This part joins a ball nut to the saddle above it. Datum: the nut flange's front face and the screw's axis; z forward, heights from the axis.

- Nut: body 50 × 90 mm; flange 80, flats at ±31; six M8×25 screws on a 65 circle at 0, ±45, 180, ±135 degrees, through 12 mm
- Saddle seat at height 43.5, above a 4 mm ground spacer; four M10 screws at z 32 and 88, 23 each side, reaching 12.5 below the spacer
- Cross key 16 × 10 × 56 at z 14, half its free height in this part
- Stop ring 62 × 15, bonded at z 45–60; a fixed 62 mm sleeve meets it from the front
- Opening above: 74 wide, from height 29.5 up; window for lowering, 86 × 90
- Room below: 92 wide, floor at −33.5; below height 4 its sides round in on a 46 radius
- Thrust: 6.78 kN rated, 14 kN in a jam
- Oily; 150 a year

The nut's seat and bore must be square to each other, so they are cut in one set-up, in a block of C45.

The boss is 82 across and only 45 long. With the nut's flange it fits the 90 window. Above, it narrows to 68, which passes the 74 opening with 3 mm each side. A flat at −31 matches the nut and clears the floor.

The boss ends at z 45, where the stop ring is bonded, so a stop's load passes straight to the nut's flange. Beyond it, a pad runs on to z 100 for the front pair of M10 screws. The fixed sleeve must pass below, so the pad is arched to a 66 circle, 2 mm clear of it.

The top lies at 39.5, under the spacer. A 3 mm deep seat takes the cross key. Its straight 40 mm bears 14 kN at 117 MPa, so the screws only clamp.

The model, in build123d:

```python
"""Nut holder. z = 0 bears on the nut's flange, and y is up."""

from math import cos, radians, sin
from build123d import *

PITCH = {3: 0.5, 4: 0.7, 5: 0.8, 6: 1, 8: 1.25, 10: 1.5}
TAP_DRILL = {3: 2.5, 4: 3.3, 5: 4.2, 6: 5, 8: 6.8, 10: 8.5}
LEAD_IN = 0.5
AXIS_Z = 50
WAY_LOW = 95
LINER_T = 1.5  # the saddle's sliding liner, with its epoxy
WAY_PLAY = 0.03  # running play of the saddle on its ways
SADDLE_Z = WAY_LOW - LINER_T - WAY_PLAY
HOLDER_HOLES = [(28 * i, 23 * j) for i in (-1, 1) for j in (-1, 1)]
NUT_D = 50
NUT_FLAT = 31
NUT_PCD = 65
NUT_HOLES = [(NUT_PCD / 2 * cos(radians(a)), NUT_PCD / 2 * sin(radians(a))) for a in (-45, 0, 45, 135, 180, 225)]
NUT_TAP, HOLDER_TAP = (8, 16), (10, 15)
HOLDER_D, HOLDER_W, HOLDER_R, HOLDER_L, BOSS_L, ARCH_D, ARCH_LOW = 82, 68, 11, 100, 45, 66, 16
SHIM_T = 4
HOLDER_TOP = SADDLE_Z - SHIM_T - AXIS_Z
RING_T = 15
HOLDER_BACK = BOSS_L + RING_T  # from the flange to the saddle's middle
HOLDER_KEY, KEY_X = (16, 56, 10), -46  # DIN 6885 A: width, length, height
KEY_SEAT = (HOLDER_KEY[2] - SHIM_T) / 2
UP = (Align.CENTER, Align.CENTER, Align.MIN)
DOWN = (Align.CENTER, Align.CENTER, Align.MAX)


def drill_depth(size, depth):
    """How deep the tap drill's full diameter goes for a blind thread."""
    return depth + 2 * PITCH[size]


def facing(normal, origin):
    """A face's plane. Its x is the piece's y on a face that looks along x, and else the piece's x."""
    return Plane(origin, x_dir=(0, 1, 0) if normal[0] else (1, 0, 0), z_dir=normal)


def on_face(normal, points):
    return Locations(*[facing(normal, p).location for p in points])


def bore(d, depth):
    Cylinder(d / 2, depth, align=DOWN, mode=Mode.SUBTRACT)


def chamfered_bore(d, depth):
    bore(d, depth)
    Cone(d / 2 - LEAD_IN, d / 2 + LEAD_IN, 2 * LEAD_IN, align=DOWN, mode=Mode.SUBTRACT)


def tapped(size, depth):
    bore(size, depth)
    bore(TAP_DRILL[size], drill_depth(size, depth))


def holder_boss():
    with BuildSketch(mode=Mode.PRIVATE) as boss:
        Circle(HOLDER_D / 2)
        Rectangle(HOLDER_W, HOLDER_TOP, align=UP[1:])
        with Locations((0, -NUT_FLAT)):
            Rectangle(HOLDER_D, NUT_FLAT + HOLDER_TOP, align=UP[1:], mode=Mode.INTERSECT)
        fillet(boss.vertices().filter_by_position(Axis.Y, ARCH_LOW, HOLDER_TOP - 5), HOLDER_R)
    return boss.sketch


def holder_pad():
    """It arches over the stop sleeve."""
    with BuildSketch(mode=Mode.PRIVATE) as pad:
        with Locations((0, ARCH_LOW)):
            Rectangle(HOLDER_W, HOLDER_TOP - ARCH_LOW, align=UP[1:])
        Circle(ARCH_D / 2, mode=Mode.SUBTRACT)
    return pad.sketch


with BuildPart() as holder:
    extrude(holder_boss(), BOSS_L)
    extrude(Plane.XY.offset(BOSS_L) * holder_pad(), HOLDER_L - BOSS_L)
    with on_face((0, 0, -1), [(0, 0, 0)]):
        chamfered_bore(NUT_D, BOSS_L)
        with Locations(NUT_HOLES):
            tapped(*NUT_TAP)
    for x, y in HOLDER_HOLES:
        with on_face((0, 1, 0), [(y, HOLDER_TOP, HOLDER_BACK + x)]):
            tapped(*HOLDER_TAP) if x < 0 else bore(10, HOLDER_TOP)
    with BuildSketch(facing((0, 1, 0), (0, HOLDER_TOP, HOLDER_BACK + KEY_X))):
        SlotOverall(HOLDER_KEY[1], HOLDER_KEY[0])
    extrude(amount=-KEY_SEAT, mode=Mode.SUBTRACT)

result = holder.part
```
